- Shares one pole of a 16 A feed among eight outlets. Line, neutral and earth each need one.
- Datum: x from the first outlet's contact, y back from the bar's front edge; mm.
- Eight brass contacts at a pitch of 35.5. Each lays a tongue 5 wide on the bar from y=0 to 4.4, then sends a tang, 2.5 x 1, through it centred at y=5.7. The tang bends at 0.8 inside radius and folds back over the far face.
- Wires arrive from behind on locking 6.3 x 0.8 push-on receptacles (IEC 61210) at x=49, 85 and 240. No pole uses all three.
- The other poles' bars lie 7.5 above or below.
- Worst case: all 16 A passes between two contacts. Keep that run under 3.5 A/mm²; the standard tabs may exceed it locally.
- Indoors, up to 40 °C, no airflow.
- 60,000 a year.

Receptacles for 0.8 mm tabs fix the thickness. Making the whole bar from 0.8 mm copper lets the tabs be part of it, with no joint between. It is tinned for soldering.

The width follows from the current. Each tang needs a slot 2.9 x 1.8 mm, which gives 0.2 mm at its sides and room for its bend. An 8 mm bar keeps 6.2 x 0.8 = 5.0 mm² beside the slot, or 3.2 A/mm² at 16 A.

All three tabs are on every bar, although no pole uses them all. One blank then serves line, neutral and earth, and one progressive die makes it: it pierces the slots and holes, coins the bevels on the tabs' tips and cuts the bar out flat.

Each tab is 9 mm long, with a bevelled tip and a 1.7 mm detent hole for the receptacle's pip. Beside that hole a feed tab reaches 4.3 A/mm², over a very short length. The bar runs 4 mm past the end contacts, and its corners are rounded at 0.8 mm.

The model, in CadQuery:

```python
"""Bus bar."""

import cadquery as cq

PLAY = 0.2
TAB_W, TAB_T, TAB_L = 6.3, 0.8, 9  # IEC 61210 push-on tabs
DETENT_D, DETENT_BACK, TAB_BEVEL = 1.7, 4.5, (1, 0.18)  # the hole that a receptacle locks in, and the tip's lead-in
OUTLET_COUNT = 8
OUTLET_PITCH = 35.5
STRIP, STRIP_R = 1, 0.8
BAR_W = 8
BAR_END = 4
BAR_R = 0.8
TANG_W = 2.5
TANG_BACK = 5.7
BAR_SLOT, BAR_SLOT_R = (TANG_W + 2 * PLAY, STRIP + STRIP_R), 0.4  # 5 mm2 are left: 3.2 A/mm2 at 16 A
BAR_SLOTS = [(i * OUTLET_PITCH, TANG_BACK + PLAY - STRIP_R / 2) for i in range(OUTLET_COUNT)]
BAR_TABS = [49, 85, 240]


def make_tab_cuts():
    """The bevels and the detent hole of a push-on tab that points along y, about the middle of its tip."""
    length, depth = TAB_BEVEL
    bevels = (
        cq.Workplane("YZ")
        .polyline([(-length, TAB_T / 2), (0, TAB_T / 2 - depth), (0, TAB_T / 2)])
        .close()
        .extrude(TAB_W / 2, both=True)
        .mirror("XY", union=True)
    )
    detent = cq.Workplane("XY").cylinder(TAB_T, DETENT_D / 2).translate((0, -DETENT_BACK, 0))
    return bevels.union(detent)


span = (OUTLET_COUNT - 1) * OUTLET_PITCH
tabs = (
    cq.Workplane("XY")
    .pushPoints([(x, BAR_W + TAB_L / 2) for x in BAR_TABS])
    .rect(TAB_W, TAB_L)
    .extrude(TAB_T)
)
slots = (
    cq.Workplane("XY")
    .pushPoints(BAR_SLOTS)
    .rect(*BAR_SLOT)
    .extrude(TAB_T)
    .edges("|Z")
    .fillet(BAR_SLOT_R)
)
bar = (
    cq.Workplane("XY")
    .center(span / 2, BAR_W / 2)
    .rect(span + 2 * BAR_END, BAR_W)
    .extrude(TAB_T)
    .union(tabs)
    .edges("|Z")
    .fillet(BAR_R)
    .cut(slots)
)
tab_cuts = make_tab_cuts()
for x in BAR_TABS:
    bar = bar.cut(tab_cuts.translate((x, BAR_W + TAB_L, TAB_T / 2)))

result = bar
```
